- Purpose: screen a pinch point under a robot's left hip from the inboard side, where hands and cables pass.
- Datum: where the hip's roll and pitch axes cross; x outboard, y rearward, z up.
- Pinch point: an 11 mm sleeve that closes on the hip carrier's underside at y -30, z -25. Its inboard end is at x 8.
- Hip carrier: inboard face at x -15, underside at z -20. Threads in that face: M4 at y -57, z -15.5, and M5 at y -72, z -26.5, in a chin that reaches below the underside.
- Plastic cover on the same face, 3 thick: behind y -48 it reaches down to z -20; ahead of that, only to z -6.5.
- Fixed bracket: fills y -62 to -72 above z -10 near the axis. Its lower edge rises inboard from x -8 by 1.5 per mm. The guard rolls past it, 25° out and 10° in.
- No drive load; daily knocks.
- Quantity: 20 a year.

The sleeve closes between z -20 and -31, so the guard spans z -20 to -36 at that place. I mill it from 7075 as a curved strip that runs down and back from the chin.

On the carrier's side the strip is 4 mm thick and lies flat on the face. Behind y -44 and below the carrier it thickens to 9 mm and reaches in under the edge to x -10. That leaves 18 mm to the sleeve's end, and gives the free tail more stiffness against knocks.

Two bolts hold it. The M5 goes through a plain eye at the chin. The M4 goes through a 16 mm boss that stands 10 mm proud. The boss stays 1 mm clear of the cover's lower and front edges, so the cover comes off without disturbing the guard.

A slot and three round holes pierce the strip, none wider than 9 mm. Inside corners have a radius of about 3 mm for the cutter.

The model, in CadQuery:

```python
"""Left cradle."""

import cadquery as cq

CLEARANCE = {2: 2.4, 2.5: 2.9, 3: 3.4, 4: 4.5, 5: 5.5, 6: 6.6, 8: 9}
CARRIER_HALF = 15
CARRIER_H = 20
COVER_FRONT = -48
CRADLE_FACE, CRADLE_REACH, CRADLE_STEP = -19, -10, -44  # behind the step it reaches in under the carrier
CRADLE_BOLT = (-72, -26.5)
CRADLE_EYE_R = 6.5
CRADLE_BOSS, CRADLE_BOSS_D, CRADLE_BOSS_L = (-57, -15.5), 16, 10
CRADLE_CURVE = [(-83, -7), (-80, -26), (-64, -35), (-40, -36.5), (-22, -36), (-9, -24)]


def outline(*corners):
    """A polygon sketch: corners (u, v) or (u, v, radius)."""
    points = [c[:2] for c in corners]
    shape = cq.Sketch().polygon(points + points[:1])
    for u, v, radius in (c for c in corners if len(c) > 2):
        shape = shape.vertices(cq.selectors.NearestToPointSelector((u, v, 0))).fillet(radius).reset()
    return shape


def round_inside(shape, radius):
    """Gives the inside corners of the sketch a cutter's radius."""
    wire = shape.faces().val().outerWire()
    return cq.Sketch().face(wire.offset2D(radius)[0].offset2D(-radius)[0])


def side_view(x):
    """The plane across x: u is y, v is z."""
    return cq.Workplane("YZ", origin=(x, 0, 0))


(tip, _), (tail, _), under = CRADLE_CURVE[0], CRADLE_CURVE[-1], -CARRIER_H - 0.2

profile = (
    outline(
        (*CRADLE_CURVE[0], 2.5),
        *[(*corner, radius) for corner, radius in zip(CRADLE_CURVE[1:-1], (18, 24, 60, 12))],
        (*CRADLE_CURVE[-1], 2),
        (tail - 1, under, 1),
        (COVER_FRONT - 1, under),
        (COVER_FRONT - 1, CRADLE_BOSS[1]),
        (CRADLE_BOSS[0] - 4, CRADLE_BOSS[1]),
        (-66, under + 0.5, 3.2),
        (-75, -16, 8),
        (tip + 6, CRADLE_CURVE[0][1] + 1, 2.5),
    )
    .push([CRADLE_BOSS])
    .circle(CRADLE_BOSS_D / 2)
    .reset()
    .push([CRADLE_BOLT])
    .circle(CRADLE_EYE_R)
    .reset()
    .clean()
)
cradle = side_view(CRADLE_FACE).placeSketch(round_inside(profile, 3.2)).extrude(CRADLE_REACH - CRADLE_FACE)

# it lies against the carrier's side and chin
cradle = cradle.cut(
    cq.Workplane(origin=(-CARRIER_HALF, 2 * tip, under))
    .box(CARRIER_HALF, -2 * tip, CARRIER_H - under, centered=False)
)
cradle = cradle.cut(
    cq.Workplane(origin=(-CARRIER_HALF, 2 * tip, 2 * under - CARRIER_H))
    .box(CARRIER_HALF, CRADLE_STEP - 2 * tip, CARRIER_H - 2 * under, centered=False)
)

cradle = cradle.cut(
    side_view(CRADLE_FACE).moveTo(-41, -28).slot2D(16, 6.6, -25).extrude(CARRIER_HALF)
)
for point, d in (((-24, -28), 9), ((-56, -28), 4), ((-50, -32), 2.5), (CRADLE_BOLT, CLEARANCE[5])):
    cradle = cradle.cut(side_view(CRADLE_FACE).moveTo(*point).circle(d / 2).extrude(CARRIER_HALF))

# the boss's seam runs down to the flat face, clear of the outline
boss = (
    cq.Workplane(cq.Plane(origin=(CRADLE_FACE, *CRADLE_BOSS), xDir=(0, 0, -1), normal=(-1, 0, 0)))
    .circle(CRADLE_BOSS_D / 2)
    .extrude(CRADLE_BOSS_L)
)
cradle = cradle.union(boss, clean=False)
cradle = cradle.cut(
    side_view(CRADLE_FACE - CRADLE_BOSS_L)
    .moveTo(*CRADLE_BOSS)
    .circle(CLEARANCE[4] / 2)
    .extrude(2 * CRADLE_BOSS_L),
    clean=False,
)

result = cradle
```
